A counterbalanced stacker's lifting mast bolts to the back of its chassis. This wall takes the mast's load into the two side walls.

Datum: x from the truck's centre line, y back from the nose, z up from the ground.
- Side walls: inner faces at x ±385, rear edges at y 1,357, top edges at z 852.
- Inner axle plates end at z 182, at x ±226 to ±241. The tyres below reach z 170.
- Mast face at y 1,357. Eight M16 bolts at x ±285 and ±340, z 235 and 730.
- Two 16 mm pins at (±230, 730), fixed in the wall, carry the mast until it is bolted.
- One 14 mm hose passes to the mast at (±360, 318) on each side.
- Load: 10.4 kN m tipping the mast backwards and 15.9 kN down.
- Yearly need: 100.

Tipping loads the upper bolts: 10.4 kN m over the 495 mm between rows is 21 kN, half of it on each side. I use 15 mm S355 plate, laser-cut, 770 mm wide and 670 mm high. It reaches from the axle plates to the tops of the side walls, so it can be welded to both, and it clears the tyres by 12 mm.

The bolts sit close to the side walls. Taken as a cantilever, the 182 mm strip above the central opening sees 10.5 kN x 73 mm / 6,825 mm³ = 112 MPa. The opening itself is 670 x 260 mm with 30 mm corners and lies between the bolt rows.

Bolt holes are 17.5 mm, which lets the mast settle. The two pin holes are reamed to 16 mm because they locate it. A notch 40 mm deep and 50 mm high in each side edge passes the hose.

CAD program (OpenSCAD, mm):

```openscad
// Rear wall.

$fn = 96;

CLEAR_16 = 17.5;  // clearance hole, ISO 273 medium
WALL_X = 400;
WALL_T = 15;
INSIDE = WALL_X - WALL_T;
REAR_Y = 1342;
REAR_T = 15;
TIE_ZS = [235, 730];
MAST_SCREWS = [for (x = [-340, -285, 285, 340], z = TIE_ZS) [x, z]];
MAST_PINS = [for (x = [-230, 230]) [x, TIE_ZS[1]]];  // the mast hangs on them until it is bolted
MAST_PIN_D = 16;
HOSE_HOLE_Z = 318;

// A rectangle from (u0, v0) to (u1, v1) with corners of radius r.
module rect(u0, u1, v0, v1, r) {
    translate([u0 + r, v0 + r])
        offset(r = r)
            square([u1 - u0 - 2 * r, v1 - v0 - 2 * r]);
}

// A circle at each point.
module holes(points, d) {
    for (p = points)
        translate(p)
            circle(d = d);
}

// The wall's outline, x across and z up.
module profile() {
    difference() {
        translate([-INSIDE, 182])
            square([2 * INSIDE, 852 - 182]);
        rect(-335, 335, 410, 670, 30);
        holes(MAST_PINS, MAST_PIN_D);
        holes(MAST_SCREWS, CLEAR_16);
        // hose notches, open to the sides
        for (s = [1, -1])
            translate([s * (INSIDE - 5), HOSE_HOLE_Z])
                rect(-35, 35, -25, 25, 10);
    }
}

translate([0, REAR_Y + REAR_T, 0])
    rotate([90, 0, 0])
        linear_extrude(REAR_T)
            profile();
```
